- Purpose: the fixed half of the closure that holds a soft band round the wearer's ankle, on a rigid shell.
- Shell's outer face, from behind the ankle round to the inner side: a 24 mm flat, a corner of 42.7 mm outside radius that turns 75 degrees, then an 8 mm lip. The shell is 100 mm wide.
- The band is also 100 mm wide, with loop fabric on its inner face. It comes over the lip and the corner, and ends halfway along the flat.
- Pull in the band: 200 N, along its length.
- Count on 10 N/cm² in shear against that loop face.
- A therapist opens and closes it many times a day, by hand.
- Eight a year.

A band with a loop face asks for hook tape, and the only question is how much. At 10 N/cm², 200 N needs 20 cm².

I let the tape begin where the band ends, halfway along the flat, and follow the corner to the start of the lip: 12 mm plus 57 mm of curve, 69 mm in all. It is 80 mm wide, so the area is 55 cm², good for 550 N. The surplus covers worn hooks and a band that is closed short on a thick ankle.

The tape stays 10 mm inside each edge of shell and band. The band then covers the hooks, which would otherwise catch on trousers, and leaves an edge to grip when opening it.

It is 1.5 mm thick, cut from the roll and glued round the shell over its whole back. The glue takes the same 200 N, which is 3.6 N/cm² over 55 cm², and a peel each time the band is opened. So I use plain-backed tape and a contact adhesive for nylon and metal; a self-adhesive back would creep under a steady pull.

The model, in build123d:

```python
"""Ankle tape."""

from math import cos, radians, sin
from build123d import *

WEBBING = 1.5
CUFF_SPACER, CUFF_ROW = (12, 1), 14  # the shells of the shank seat on washers that lie in holes of the band
ANKLE_CUFF = dict(at=298, width=100, half=52, corner=40, sheet=2.66, seat=CUFF_SPACER[1], screws=[(-23, 0), (23, 0), (0, -CUFF_ROW), (0, CUFF_ROW)])
CUFF_FLAT = 44
CUFF_TURN = 75
TAPE_W = 80


def polar(radius, angle):
    return Vector(radius * cos(radians(angle)), radius * sin(radians(angle)))


def walk(start, heading, steps, thickness):
    """Points and headings along the middle of a strip. A step is a length, or a bend (inner radius, angle to the left)."""
    poses = [(Vector(start), heading)]
    for step in steps:
        point, way = poses[-1]
        if isinstance(step, tuple):
            radius, hand = step[0] + thickness / 2, 90 if step[1] > 0 else -90
            poses.append((point + polar(radius, way + hand) + polar(radius, way + step[1] - hand), way + step[1]))
        else:
            poses.append((point + polar(step, way), way))
    return poses


def strip_section(start, heading, steps, thickness):
    """The edge view of a bent strip."""
    poses = walk(start, heading, steps, thickness)
    faces = [[point + polar(thickness / 2, way + hand) for point, way in poses] for hand in (90, -90)]
    with BuildSketch() as section:
        with BuildLine():
            for points in faces:
                for k, step in enumerate(steps):
                    if isinstance(step, tuple):
                        TangentArc(points[k], points[k + 1], tangent=polar(1, poses[k][1]))
                    else:
                        Line(points[k], points[k + 1])
            Line(faces[0][0], faces[1][0])
            Line(faces[0][-1], faces[1][-1])
        make_face()
    return section.sketch


def back_flat(cuff):
    return 2 * (cuff["half"] - cuff["corner"])


def shell_face(cuff):
    return cuff["seat"] + cuff["sheet"]


def tape_start(cuff):
    return CUFF_FLAT / 2 + cuff["corner"] + cuff["sheet"] + WEBBING / 2, -shell_face(cuff) - cuff["half"]


cuff = ANKLE_CUFF

with BuildPart() as tape:
    extrude(strip_section(tape_start(cuff), -90, [back_flat(cuff) / 2, (cuff["corner"] + cuff["sheet"], -CUFF_TURN)], WEBBING), TAPE_W / 2, both=True)

result = tape.part
```
